Design the conductor that joins a supply wire to a cable socket in a watertight plug rated 35 A. Take the end of the insulating sleeve it bears on as datum. Forward, it passes a sleeve bore that narrows from 3.6 to 3.3 mm, enters a 5.3 mm bore 14.2 mm ahead, where a 2.57 x 1.78 O-ring must seal round it, and ends 26.5 mm ahead as a 2.6 mm pin for the socket's tube. Behind the datum it has a pocket 13.65 mm deep and, at its narrow end, 6.2 mm wide, reaching 2.8 mm to one side of the pin axis and 7.4 mm to the other. From that deeper side an M4 screw with a 3 mm point, 8.2 mm behind the datum, clamps the wire with 1.25 kN. Wires are 1.5 to 6 mm², up to 3.9 mm across, stripped 12 mm, and pull 80 N. The plug sees 2,000 matings; 100,000 contacts are made a year.

The narrow pocket decides the shape. A round 6 mm head with a 4.1 mm wire bore would leave a 0.95 mm wall for the thread. I use a 6 x 10 mm head, offset toward the screw, which gives up to 4.45 mm of M4 thread. Its flat sides stop it turning in the pocket.

The whole contact is one piece of free-cutting brass C360, sawn from round-edged flat bar, turned, drilled and tapped, so no joint adds resistance. Silver plating keeps the pin's contact resistance low. At 2.6 mm the pin carries 35 / 5.3 = 6.6 A/mm².

The wire bore is blind and 11.5 mm deep, so at least 0.5 mm of the stripped end stays outside. A countersink leads strands in.

The O-ring sits in a 1.9 mm groove between the 3.1 mm shank and a bead of the same diameter. There the 5.3 mm bore squeezes it 24%. The bead is ramped toward the tip so that the ring can be pushed over it.

The part in build123d (millimetres):

```python
"""Power contact."""

from build123d import *

BORE_DEPTH = 15.8
PIN_D = 2.6
TIP_R = 1.2
LN_TIP = 3.5
SHANK_D = 3.1
GLAND_LENGTH, BEAD_LAND, BEAD_RAMP = 1.9, 0.3, 0.7  # the ring's groove and the bead that keeps it
HEAD_Y, HEAD_LENGTH, HEAD_W, BARREL_D, BARREL_LENGTH = 30, 13.5, 6, 7.6, 5
BACK_Z, WIRE_Z, CROWN_Z = -2.7, 0.8, 7.3  # from the pin's axis toward the screw
WIRE_D, WIRE_DEPTH, WIRE_LEAD = 4.1, 11.5, 0.25
THREAD_D, PITCH = 4, 0.7  # M4
DIMPLE, DRILL_POINT = 0.35, 1  # the tap drill's point leaves a seat for the screw in the bore's floor
TOWER_Y = 38.2
FLOOR_Z = WIRE_Z - WIRE_D / 2
SCREW_Y = TOWER_Y - HEAD_Y


def forward(y):
    """The plane across the axis at y that looks toward the mating face."""
    return Plane.XZ.offset(-y)


def rearward(y):
    """The plane across the axis at y that looks toward the wires."""
    return Plane((0, y, 0), x_dir=(-1, 0, 0), z_dir=(0, 1, 0))


def head_outline(grow=0):
    """A terminal head: a flat with round edges, whose thick crown takes the thread."""
    with BuildSketch() as outline, Locations((0, (BACK_Z + CROWN_Z) / 2)):
        SlotOverall(CROWN_Z - BACK_Z + 2 * grow, HEAD_W + 2 * grow, rotation=90)
    return outline.sketch


def pin_steps():
    """Radius and y from the head's shoulder, over the bead and the ring's groove to the shank."""
    pin, shank = PIN_D / 2, SHANK_D / 2
    flank, floor = shank - pin, BORE_DEPTH - HEAD_Y
    bead = floor - GLAND_LENGTH - 2 * flank
    return [(pin, bead - BEAD_LAND - BEAD_RAMP), (shank, bead - BEAD_LAND), (shank, bead), (pin, bead + flank),
            (pin, floor - flank), (shank, floor)]


tip = LN_TIP

with BuildPart() as contact:
    with BuildSketch():
        Polygon((0, tip - HEAD_Y), (PIN_D / 2, tip - HEAD_Y), *pin_steps(), (SHANK_D / 2, 0), (0, 0), align=None)
        fillet(vertices().group_by(Axis.Y)[0].sort_by(Axis.X)[-1], TIP_R)
    revolve(axis=Axis.Y)
    with BuildSketch(rearward(0)):
        add(head_outline())
        Circle(BARREL_D / 2, mode=Mode.INTERSECT)
    extrude(amount=BARREL_LENGTH)
    extrude(rearward(BARREL_LENGTH) * head_outline(), HEAD_LENGTH - BARREL_LENGTH)

    # Blind wire bore, and a cross hole that is tapped down to its axis
    with Locations(rearward(HEAD_LENGTH)), Locations((0, WIRE_Z)):
        CounterSinkHole(WIRE_D / 2, WIRE_D / 2 + WIRE_LEAD, WIRE_DEPTH, 90)
    drill, apex = (THREAD_D - PITCH) / 2, FLOOR_Z - DIMPLE
    with BuildSketch(forward(SCREW_Y)):
        Polygon((0, apex), (drill, apex + DRILL_POINT), (drill, WIRE_Z), (THREAD_D / 2, WIRE_Z),
                (THREAD_D / 2, CROWN_Z), (0, CROWN_Z), align=None)
    revolve(axis=Axis((0, SCREW_Y, 0), (0, 0, 1)), mode=Mode.SUBTRACT)

result = contact.part
```
